The lower arm of a robot swings in a fork. A reducer carries it on the left; on the right it needs a pivot that also lets the cables through. Distances are from the arm's middle plane, along the pivot's axis.

- In the arm: a ball bearing, 60 x 78 x 10 mm, from 57 to 67 mm, then a lip seal for a 60 mm shaft up to 74.5 mm.
- In the fork's cheek: a 62 mm bore from 76.5 to 84 mm, six M4 tapped holes on a 72 mm circle, and a flat recess 84 mm wide outside it.
- The two bores are in different castings, and may be 0.15 mm out of line.
- A cable bushing, 50 mm outside, is pressed in.
- It goes in from outside once the arm is in place, and comes out for service.
- Radial load up to 1,500 N in work, and about 4,600 N when the drive holds the arm against its end stop with 229 N m: the stop is in the same cheek, 51 mm from the axis. Water reaches it outside the seal.
- 400 a year.

If cheek and bearing both centred this pivot, an error of 0.15 mm would strain the bearing. So only the bearing does. The journal is 0.004 mm over 60 mm, while the part in the cheek is 61.6 mm in a 62 mm bore. It floats 0.2 mm to any side until the flange is screwed down, and the 4.5 mm screw holes allow the same. From then on only friction under the flange holds it. Against 4,600 N the six screws must be of class 12.9, tightened to 4.5 N m: they clamp with some 34 kN, which holds 5,000 N at a friction of 0.15. Class 8.8, at 3 N m, would slip at 3,400 N.

The bushing sets the bore at 50 mm, which leaves a 5 mm wall. That is ample: even the end stop's 4,600 N at 22 mm bends the tube with only about 9 MPa.

Turned from C45, it has its journal, seat and bore cut in one chucking, so they run true. The seal's lip runs on the same journal. A flange 82 mm across and 4 mm thick carries the six screws, and two M4 threads in it jack the piece out of its bearing. It is nickel plated against the water, and liquid gasket under the flange keeps the water from the cables behind the cheek. The gasket must be an anaerobic one, which sets hard and lets the metal faces touch: a soft silicone film could cost the flange its grip. The six M4 holes go right through the cheek to the wet side, so thread locker seals the screws.

The model, in build123d:

```python
"""J2 trunnion."""

import math
from typing import NamedTuple
from build123d import *

UP = (0, 0, 1)
DOWN = (0, 0, -1)
RIGHT = (0, 1, 0)
REAR = (1, 0, 0)
JOURNAL_PRESS = 0.004
PITCH = {3: 0.5, 4: 0.7, 5: 0.8, 6: 1, 8: 1.25, 10: 1.5, 12: 1.75, 16: 1.5}
CLEAR = {3: 3.4, 4: 4.5, 5: 5.5, 6: 6.6, 8: 9, 10: 11, 12: 13.5}  # ISO 273 medium
CHEEK_IN = 76.5
FLOAT = 0.4
J2_BEARING = 57
J2_TRUNNION = 84
J2_TRUNNION_PCD = 72
TRUNNION_T = 4
BEARINGS = {"686": (6, 13, 5), "688": (8, 16, 5), "6900": (10, 22, 6), "6805": (25, 37, 7), "6808": (40, 52, 7), "6812": (60, 78, 10)}
BUSHINGS = {"J2": (45, 50, 35), "J3": (30, 34, 30)}  # bore, outside and length


def sin(a):
    return math.sin(math.radians(a))


def cos(a):
    return math.cos(math.radians(a))


def tan(a):
    return math.tan(math.radians(a))


def polar(r, angle, z):
    return r * cos(angle), r * sin(angle), z


def ahead(at, way, distance):
    return tuple(p + distance * w for p, w in zip(at, way))


def facing(at, way, x=None):
    """The plane through at that looks along way."""
    return Plane(origin=at, x_dir=x or (RIGHT if way[0] else REAR), z_dir=way)


def bolt_circle(at, way, pcd, count, start=None):
    """Hole centres; unless a start is given, they straddle the plane's x axis."""
    first = 180 / count if start is None else start
    return [tuple(facing(at, way).from_local_coords(polar(pcd / 2, first + 360 * k / count, 0))) for k in range(count)]


def rod(at, way, d, length, draft=0):
    if draft:
        return Solid.make_cone(d / 2, d / 2 - length * tan(draft), length, facing(at, way))
    return Solid.make_cylinder(d / 2, length, facing(at, way))


def block(x0, x1, y0, y1, z0, z1):
    return Solid.make_box(x1 - x0, y1 - y0, z1 - z0, Plane((x0, y0, z0)))


def revolved(profile, plane=Plane.XY):
    """Corners (radius, height), or (radius, height, blend), turned about the plane's normal."""
    with BuildPart() as body:
        with BuildSketch(Plane(plane.origin, plane.x_dir, -plane.y_dir)) as half:
            with BuildLine():
                Polyline(*[p[:2] for p in profile], close=True)
            make_face()
            for r, h, blend in [p for p in profile if len(p) == 3]:
                fillet(half.vertices().sort_by_distance((r, h, 0))[0], blend)
        revolve(axis=Axis(plane.origin, plane.z_dir))
    return body.part.solid()


def slab(at, way, width, height, corner, length, draft=0, x=None):
    """A rounded rectangle drawn out from at along way."""
    with BuildPart() as body:
        for reach in (0, length) if draft else (0,):
            lean = reach * tan(draft)
            with BuildSketch(facing(ahead(at, way, reach), way, x)):
                RectangleRounded(width - 2 * lean, height - 2 * lean, corner)
        loft(ruled=True) if draft else extrude(amount=length)
    return body.part.solid()


class Cut(NamedTuple):
    """One machined feature. It starts at each of spots and goes depth into the metal; way points out at the tool."""
    kind: str
    name: str
    spots: list
    way: tuple
    size: object = None
    depth: float = 0
    extra: object = None


def drilled(name, spots, way, d, depth):
    return Cut("drill", name, spots, way, d, depth)


def tapped(name, spots, way, m, depth, through=False):
    return Cut("tap", name, spots, way, m, depth, through)


def drill_point(d, depth):
    return [(d / 2, -depth), (0, -depth - d / 2 * tan(20))]


def cutter(cut):
    """What one feature takes away, below the origin."""
    size, depth = cut.size, cut.depth
    if cut.kind in ("face", "flat"):
        return block(-size[0] / 2, size[0] / 2, -size[1] / 2, size[1] / 2, -depth, 0)
    if cut.kind == "pocket":
        return slab((0, 0, -depth), UP, *size, depth)
    if cut.kind == "relief":
        return cutter(cut._replace(kind="face")) - [rod((pad.X, pad.Y, 0), DOWN, cut.extra[1], depth) for pad in cut.extra[0]]
    r = size / 2
    if cut.kind in ("groove", "under"):
        band = Face(cut.extra.offset_2d(r))
        return Solid.extrude((band - Face(cut.extra.offset_2d(-r))).face() if cut.extra.is_closed else band, (0, 0, -depth))
    if cut.kind == "slot":
        with BuildSketch() as slot:
            SlotCenterPoint((0, 0), cut.extra, size)
        return Solid.extrude(slot.face(), (0, 0, -depth))
    if cut.kind == "seat":
        lead, angle = cut.extra
        return revolved([(0, 0), (r + lead * tan(angle), 0), (r, -lead), (r, -depth), (0, -depth)])
    if cut.kind == "mark":
        return revolved([(0, 0), (r, 0), (r, -depth), (0, -depth - r * tan(31))])
    if cut.kind == "drill":
        return revolved([(0, 0), (r, 0), *drill_point(size, depth + 0.5)])
    if cut.kind == "sink":
        return revolved([(0, 0), (cut.extra / 2, 0), (r, r - cut.extra / 2), *drill_point(size, depth + 0.5)])
    if cut.kind == "ream":
        return revolved(list(dict.fromkeys([(0, 0), (r, 0), (r, -depth), (r - 0.1, -depth), *drill_point(size - 0.2, depth + cut.extra)])))
    if cut.kind == "tap":
        core, thread = size - PITCH[size], depth + 2 * PITCH[size] * cut.extra
        return revolved([(0, 0), (r, 0), (r, -thread), (core / 2, -thread), *drill_point(core, thread + 2 * PITCH[size])])
    island = cut.extra / 2 if cut.kind == "round" else 0
    return revolved([(island, 0), (r, 0), (r, -depth), (island, -depth)])


def machined(blank, cuts):
    """The blank with its features cut."""
    with BuildPart() as piece:
        add(blank)
        add([tool.moved(facing(spot, cut.way).location) for cut in cuts for tool in [cutter(cut)] for spot in cut.spots], mode=Mode.SUBTRACT)
    return piece.part


def hollowed(outer, *rooms):
    with BuildPart() as casting:
        add(outer)
        for room in rooms:
            add(room, mode=Mode.SUBTRACT)
    return casting.part


def stepped(start, *steps, edge=0.3, inside=False):
    """Corners (radius, height) of a turned outline. steps: (diameter, end); every outer corner is chamfered."""
    sign, corners = -1 if inside else 1, []
    for k, (d, end) in enumerate(steps):
        drops = [min(edge, sign * (d - steps[j][0]) / 2 - 0.5) if 0 <= j < len(steps) else edge for j in (k - 1, k + 1)]
        first, last = [drop if drop > 0.1 and d else 0 for drop in drops]
        corners += [(d / 2 - sign * first, start), (d / 2, start + first), (d / 2, end - last), (d / 2 - sign * last, end)]
        start = end
    return list(dict.fromkeys(corners))


class Turned(NamedTuple):
    """Outside and bore, both from low z to high, and what is milled afterwards."""
    outside: list
    bore: list = ()
    cuts: list = ()


def ring_of(z, pcd, count, start=None):
    return bolt_circle((0, 0, z), UP, pcd, count, start)


def trunnion(bearing, start, cheek, face, pcd, count, bore):
    """A hollow journal that is pushed through a fork's cheek, and is centred by its bearing; the harness passes a bushing in it"""
    d, top = BEARINGS[bearing][0], face + TRUNNION_T
    return Turned(stepped(start, (d + JOURNAL_PRESS, cheek), (d + 2 - FLOAT, face), (pcd + 10, top), edge=0.8), stepped(start, (bore, top), edge=0.8, inside=True),
                  [drilled("screws", ring_of(top, pcd, count), UP, CLEAR[4], TRUNNION_T),
                   tapped("jacking holes", ring_of(top, pcd, 2, 0), UP, 4, TRUNNION_T, through=True)])


J2_JOURNAL = trunnion("6812", J2_BEARING, CHEEK_IN, J2_TRUNNION, J2_TRUNNION_PCD, 6, BUSHINGS["J2"][1])
piece = J2_JOURNAL

axis = [(0, piece.outside[0][1]), (0, piece.outside[-1][1])]
bore = list(piece.bore or axis)
on_axis = [k for k, (r, _) in enumerate(bore) if not r]
blank = revolved(list(dict.fromkeys(piece.outside)) + [p for k, p in enumerate(bore) if k not in on_axis[1:-1]][::-1])

result = machined(blank, piece.cuts) if piece.cuts else hollowed(blank)
```
